A motor drive board carries 38 A continuously, and its transistors give their heat off through the board's underside. Between that underside and the sheet-metal shelf below there are 14.5 mm, of which an insulating pad of 80 × 40 mm takes 0.5. Fill the gap with something that cools the transistors. Three M3 screws come down through the board on the pad's long centreline, at −35, 0 and 35 mm from its middle. Two more come up through the shelf on the same line, at ±18 mm. The box is ventilated but shaken by an engine. There are two boards to a machine, so 1,200 pieces a year.

The section is the same all along, so it is a 6063-T6 profile, sawn to 80 mm and drilled. It is 40 mm wide and 14 mm high, exactly what the gap leaves under the pad.

A 4 mm plate on top spreads the heat under the transistors. Six fins, 2 mm thick and 10 mm high, stand below it and reach the shelf. They raise the cooled surface to about 130 cm², against 32 cm² for the bare underside of a flat plate.

All five screws lie on one line, so a solid core 6 mm wide runs down the middle between the fins. The M3 threads go right through it. The upper screws pull the board flat on the pad and the lower ones hold the profile to the shelf, so the engine's shaking doesn't work on the transistors' joints.

CAD program (CadQuery, mm):

```python
"""Heat sink."""

import cadquery as cq

SINK, SINK_FINS, SINK_SCREW = (80, 40, 14), (-19, -12.5, -6.5, 6.5, 12.5, 19), 18
SINK_CLAMPS = (-35, 0, 35)

SINK_HOLES = [(x, 0) for x in (-SINK_SCREW, SINK_SCREW, *SINK_CLAMPS)]


def sink_section():
    """A plate under the transistors, with a core for its screws and fins that reach down to the shelf."""
    _, wide, high = SINK
    points = [(wide / 2, high), (-wide / 2, high)]
    for y, half in sorted([(y, 1) for y in SINK_FINS] + [(0, 3)]):
        points += [(y - half, high - 4), (y - half, 0), (y + half, 0), (y + half, high - 4)]
    return [p for p in points if abs(p[0]) < wide / 2 or p[1] != high - 4]


result = (
    cq.Workplane("YZ")
    .polyline(sink_section())
    .close()
    .extrude(SINK[0] / 2, both=True)
    .copyWorkplane(cq.Workplane("XY", origin=(0, 0, SINK[2])))
    .pushPoints(SINK_HOLES)
    .hole(3)  # M3
)
```
